Fixed foot of a robot arm; cables enter through it. Origin: turning axis, mounting face; x forward.

- Below: four M16 on a 290 square.
- Reducer, z 185: spigot 219 x 4; twelve M12 from below, circle 170, first at 15°; grease outlet at radius 71, 210°.
- Cable tube: collar 100 x 5, pressed in under z 185.
- Stop post, x 151, z 110: foot 112 x 25, M16 at y ±41, central 10 mm dowel.
- Connector plate, x -175, z 90: opening 180 x 92; M5 on 196 x 108 and midway along both long sides.
- Battery neck, y -160, z 100: four M6 on 70, at 45°; cable hole 24.
- Floor sheet, z 12: eight M5, radius 154, ±10° from each axis.
- 6 mm gauge pin: (-158, 40), z 164.
- Earth lead: M6 from above at (-108, -148), z 28; a spare M6 in the rear box's right side at (-100, -119), z 50.
- Loads: 4,400 N m tilting, 2,450 turning; 47 kN sideways on the post at z 236.
- 1,000 yearly.

Seats face up, down, backward and sideways round one hollow room, so this is an iron sand casting over a single core. A thousand a year repays the pattern.

A bell with walls of about 15 mm carries the tilting moment from the reducer's circle out to the feet. Its roof is 25 thick where the M12 screws clamp. The base stands on four pads only, which leaves the sheet floor recessed at z 12 and little to mill underneath. Two of its ribs run down to the front feet.

The stop sets the front block. 47 kN at 126 above its seat gives 5.9 kN m; about the foot's edge the far screw sees 5.9 / 0.097 = 61 kN. The M16 threads therefore run 33 deep in solid iron.

A box at the rear gives the connector plate a flat rim, and its opening also supports the core. The grease way is drilled down from the reducer's seat and meets a side hole with a plug thread, so old grease can be let out without dismantling.

The part in CadQuery (millimetres):

```python
"""Base."""

import math
import cadquery as cq

DRAFT = 2
STOCK = 3
LEAD = 0.5
BIG_DOWEL = (10, 30)
GAUGE_PIN = 6
PITCH = {3: 0.5, 4: 0.7, 5: 0.8, 6: 1, 8: 1.25, 10: 1.5, 12: 1.75, 16: 2}
CLEAR = {3: 3.4, 4: 4.5, 5: 5.5, 6: 6.6, 8: 9, 10: 11, 12: 13.5, 16: 18}
HEAD_SEAT = {4: 8, 5: 10, 6: 11, 8: 15, 10: 17, 12: 22, 16: 34}


def polar(r, angle):
    return r * math.cos(math.radians(angle)), r * math.sin(math.radians(angle))


def circle_of(count, d, first=0):
    return [polar(d / 2, first + k * 360 / count) for k in range(count)]


def corners(w, h, about=(0, 0)):
    return [(about[0] + i * w / 2, about[1] + j * h / 2) for i, j in ((-1, -1), (1, -1), (1, 1), (-1, 1))]


def oblong(w, h, r=0, about=(0, 0)):
    return [(*p, r) for p in corners(w, h, about)]


def at(plane, x=0, y=0, z=0):
    """A plane shifted along its own axes."""
    return cq.Plane(plane.toWorldCoords((x, y, z)), plane.xDir, plane.zDir)


def back(plane, z=0):
    """The plane at z, facing the other way; spots on it are seen mirrored."""
    return cq.Plane(plane.toWorldCoords((0, 0, z)), plane.xDir, plane.zDir * -1)


def mirrored(spots):
    return [(p[0], -p[1], *p[2:]) for p in spots]


TOP = cq.Plane.named("XY")
SIDE = cq.Plane.named("XZ")
GREASE_WAY, OUTLET_BORE, OUTLET_PITCH = 8, 6, 1  # grease goes in on a reducer's motor side, through it, and out by a taper plug M10 x 1 on its far side
FOOTPRINT, BASE_BOLTS, BASE_PADS, BASE_PARTING, BASE_FOOT = 343, corners(290, 290), corners(268, 268), 12, 28
BASE_ROOF, BASE_TOP, CARRIER_1, CARRIER_1_BOLTS = 160, 185, 219, circle_of(12, 170, 15)
WAYS_1 = 142
OUTLET_1_ANGLE = 210
OUTLET_1 = cq.Plane((*polar(121, OUTLET_1_ANGLE), 175), (0, 0, 1), (*polar(1, OUTLET_1_ANGLE), 0))
OUTLET_1_SPOT = polar(WAYS_1 / 2, OUTLET_1_ANGLE)
TUBE_1 = 80
TUBE_1_FLANGE = 100
GAUGE_1 = (-158, 40)
STOP_1 = 151
STOP_SEAT = 110
STOP_BOLTS = [(0, -41), (0, 41)]
STOP_WIDE = 112
STOP_LEDGE = 143
FLOOR_BOLTS = [polar(154, turn + side) for turn in range(0, 360, 90) for side in (-10, 10)]
EARTH_SPOT, CLAMP_HOLES = (-108, -148), corners(160, 322)
BASE_BOX, BASE_BOX_WIDE = 164, 240
SPARE_EARTH = at(cq.Plane((0, -BASE_BOX_WIDE / 2, BASE_PARTING), (1, 0, 0), (0, *polar(1, 180 - DRAFT))), -100, 38)
PANEL_SEAT = cq.Plane((-175, 0, 90), (0, -1, 0), (-1, 0, 0))
PANEL_MOUTH = oblong(180, 92, 12)
PANEL_BOLTS = [*corners(196, 108), (0, 54), (0, -54)]
DOME_SEAT = at(SIDE, 0, 100, 160)
NECK_BOLTS = circle_of(4, 70, 45)
LEAD_HOLE = 24


def outline(plane, shape):
    """A closed wire from a diameter, or from corners (x, y) and rounded corners (x, y, r)."""
    drawn = cq.Workplane(plane)
    if isinstance(shape, (int, float)):
        return drawn.circle(shape / 2)
    points, bends = [cq.Vector(*p[:2]) for p in shape], []
    for k, p in enumerate(points):
        u, v = (points[k - 1] - p).normalized(), (points[(k + 1) % len(points)] - p).normalized()
        r, half = sum(shape[k][2:]), u.getAngle(v) / 2
        if r:
            reach = r / math.tan(half)
            bends.append([p + u * reach, p + (u + v).normalized() * (r / math.sin(half) - r), p + v * reach])
        else:
            bends.append([p])
    drawn = drawn.moveTo(bends[0][-1].x, bends[0][-1].y)
    for bend in bends[1:] + bends[:1]:
        drawn = drawn.lineTo(bend[0].x, bend[0].y)
        if len(bend) == 3:
            drawn = drawn.threePointArc(bend[1], bend[2])
    return drawn.close()


def spun(plane, profile):
    """A solid of revolution about the plane's normal; the profile's corners are (r, z) or (r, z, radius)."""
    upright = cq.Plane(plane.origin, plane.xDir, plane.yDir * -1)
    return outline(upright, profile).revolve(360, (0, 0, 0), (0, 1, 0))


def slab(plane, shape, low, high):
    return outline(at(plane, z=low), shape).extrude(high - low)


def boss(plane, shape, high, edge=0):
    """A cast boss that stands on the plane and narrows by the draft, with its top edge rounded."""
    solid = outline(plane, shape).extrude(high, taper=DRAFT)
    return solid.edges(cq.selectors.DirectionMinMaxSelector(plane.zDir)).fillet(edge) if edge else solid


def parted(plane, shape, above, below):
    """A cast block that narrows both ways from the parting plane."""
    return boss(plane, shape, above).union(boss(back(plane), mirrored(shape), below), clean=False)


def faced(plane, shape, stock=2 * STOCK):
    """The stock to mill off a face, within the shape."""
    return slab(plane, shape, 0, stock)


def bored(plane, *steps):
    """Seats (diameter, depth from the face), each with a lead-in."""
    profile, mouth = [(0, 0)], 0
    for d, depth in steps:
        profile += [(d / 2 + LEAD, -mouth), (d / 2, -mouth - LEAD), (d / 2, -depth)]
        mouth = depth
    return spun(plane, [*profile, (0, -mouth)])


def holes(plane, spots, profile):
    tool = spun(TOP, profile).val()
    return cq.Workplane(plane).pushPoints(spots).eachpoint(lambda spot: tool.moved(spot), True)


def drilled(plane, spots, d, depth):
    return holes(plane, spots, [(0, 0), (d / 2, 0), (d / 2, -depth), (0, -depth - 0.18 * d)])


def dowel_holes(plane, spots, dowel):
    """For half the dowel's length, with room under its end."""
    return drilled(plane, spots, dowel[0], dowel[1] / 2 + 1)


def spotfaced(plane, spots, d, high):
    return holes(plane, spots, [(0, 0), (d / 2, 0), (d / 2, high), (0, high)])


def bolt_holes(plane, spots, m, depth, sunk):
    """Clearance holes for screws whose heads bear on the plane, under counterbores sunk deep."""
    seat, d, deep = HEAD_SEAT[m], CLEAR[m], depth + 0.5
    return holes(plane, spots, [(0, sunk), (seat / 2, sunk), (seat / 2, 0), (d / 2, 0), (d / 2, -deep), (0, -deep - 0.18 * d)])


def tapped(plane, spots, m, depth, fine=None):
    pitch = fine or PITCH[m]
    core, deep = round(m - pitch, 1), depth + 2 * pitch
    return holes(plane, spots, [(0, 0), (m / 2, 0), (m / 2, -depth), (core / 2, -depth), (core / 2, -deep), (0, -deep - 0.18 * core)])


def blended(skin, shape, r):
    """Adds the shape to the skin, and rounds the inside corner where the two meet."""
    solid, seam = skin.union(shape, clean=False).solids().val(), []
    for edge in solid.Edges():
        if edge.Length() <= 0.01:
            continue
        middle = edge.positionAt(0.5)
        if shape.val().distance(cq.Vertex.makeVertex(*middle.toTuple())) >= 1e-3:
            continue
        n = [face.normalAt(middle) for face in edge.ancestors(solid, "Face").Faces()]
        if math.degrees(n[0].getAngle(n[-1])) > 12 and solid.isInside(middle + (n[0] - n[-1]).normalized() * 0.3):
            seam.append(edge)
    return cq.Workplane(obj=solid.fillet(r, seam))


# the casting's skin
parting = at(TOP, z=BASE_PARTING)
skin = boss(parting, oblong(FOOTPRINT, FOOTPRINT, 22), BASE_FOOT + 2 - BASE_PARTING, 4)
for spot in BASE_PADS:
    skin = skin.union(boss(back(at(parting, *spot)), oblong(72, 72, 18), BASE_PARTING + STOCK), clean=False)
skin = blended(skin, spun(TOP, [(0, 20), (156, 20), (124, 135, 60), (121, BASE_TOP + 4 + STOCK, 3), (0, BASE_TOP + 4 + STOCK)]), 8)
skin = skin.union(boss(parting, oblong(150, BASE_BOX_WIDE, 14, (-107, 0)), BASE_BOX - BASE_PARTING, 6), clean=False)
skin = blended(skin, boss(parting, oblong(124, 100, 18, (0, -118)), 146, 8), 2)
notch = boss(back(at(TOP, STOP_1), STOP_LEDGE + 1), oblong(90, STOP_WIDE - 2 * STOCK, 8), STOP_LEDGE + 1 - STOP_SEAT - STOCK, 3)
skin = skin.union(boss(parting, oblong(84, 150, 14, (129, 0)), STOP_LEDGE - BASE_PARTING, 3).cut(notch, clean=False), clean=False)
rib = boss(parting, oblong(90, 26, 8, (140, 0)), 150).intersect(slab(SIDE, [(90, 0), (196, 0), (118, 158), (90, 158)], -20, 20))
for turn in (45, -45, 75, 105):
    skin = skin.union(rib.rotate((0, 0, 0), (0, 0, 1), turn), clean=False)

# the core
bell = spun(TOP, [(0, -30), (138, -30), (141, BASE_PARTING), (140, 26), (110, 130, 30), (108, BASE_ROOF - 2, 10), (TUBE_1 / 2 - 4, BASE_ROOF - 2), (TUBE_1 / 2 - 6, 215), (0, 215)])
mouth = slab(PANEL_SEAT, PANEL_MOUTH, -110, 14)
core_print = parted(parting, oblong(44, 196, 8, (-198, 0)), 140, 8).cut(skin, clean=False)
core = bell.union(mouth, clean=False).union(core_print, clean=False)

# what the machines cut
rim = at(TOP, z=BASE_TOP + 4)
foot = at(TOP, z=BASE_FOOT)
stop = at(TOP, STOP_1, 0, STOP_SEAT)
outlet = at(OUTLET_1, z=1)
base = (
    skin.cut(core, clean=False)
    .cut(faced(back(TOP), oblong(370, 370, 12)), clean=False)
    .cut(drilled(at(TOP, z=BASE_FOOT + 2), CLAMP_HOLES, 9, BASE_FOOT - BASE_PARTING + 4), clean=False)
    .cut(bolt_holes(back(TOP, BASE_ROOF), CARRIER_1_BOLTS, 12, BASE_TOP - BASE_ROOF, 4), clean=False)
    .cut(faced(rim, 260), clean=False)
    .cut(bored(rim, (CARRIER_1, 4), (TUBE_1_FLANGE, 9), (TUBE_1 - 4, 34)), clean=False)
    .cut(drilled(at(TOP, z=BASE_TOP), [OUTLET_1_SPOT], GREASE_WAY, BASE_TOP - OUTLET_1.origin.z + 4), clean=False)
    # a drilled way, whose mouth in the cast face is tapped for a taper plug
    .cut(drilled(outlet, [(0, 0)], OUTLET_BORE, 51), clean=False)
    .cut(tapped(outlet, [(0, 0)], 10, 11, OUTLET_PITCH), clean=False)
    .cut(bolt_holes(foot, BASE_BOLTS, 16, BASE_FOOT, 4), clean=False)
    .cut(faced(stop, oblong(54, STOP_WIDE + 1, 10.5, (4, 0)), STOP_LEDGE + 1 - STOP_SEAT), clean=False)
    .cut(tapped(stop, STOP_BOLTS, 16, 33), clean=False)
    .cut(dowel_holes(stop, [(0, 0)], BIG_DOWEL), clean=False)
    .cut(drilled(at(TOP, z=BASE_BOX), [GAUGE_1], GAUGE_PIN, 12), clean=False)
    .cut(tapped(SPARE_EARTH, [(0, 0)], 6, 12), clean=False)
    .cut(spotfaced(foot, [EARTH_SPOT], 30, 6), clean=False)
    .cut(tapped(foot, [EARTH_SPOT], 6, 11), clean=False)
    .cut(tapped(back(TOP, BASE_PARTING), FLOOR_BOLTS, 5, 9.5), clean=False)
    .cut(faced(PANEL_SEAT, oblong(250, 132, 12), 10), clean=False)
    .cut(tapped(PANEL_SEAT, PANEL_BOLTS, 5, 11.5), clean=False)
    .cut(faced(DOME_SEAT, 104, 10), clean=False)
    .cut(drilled(DOME_SEAT, [(0, 0)], LEAD_HOLE, 50), clean=False)
    .cut(tapped(DOME_SEAT, NECK_BOLTS, 6, 14), clean=False)
)

result = base
```
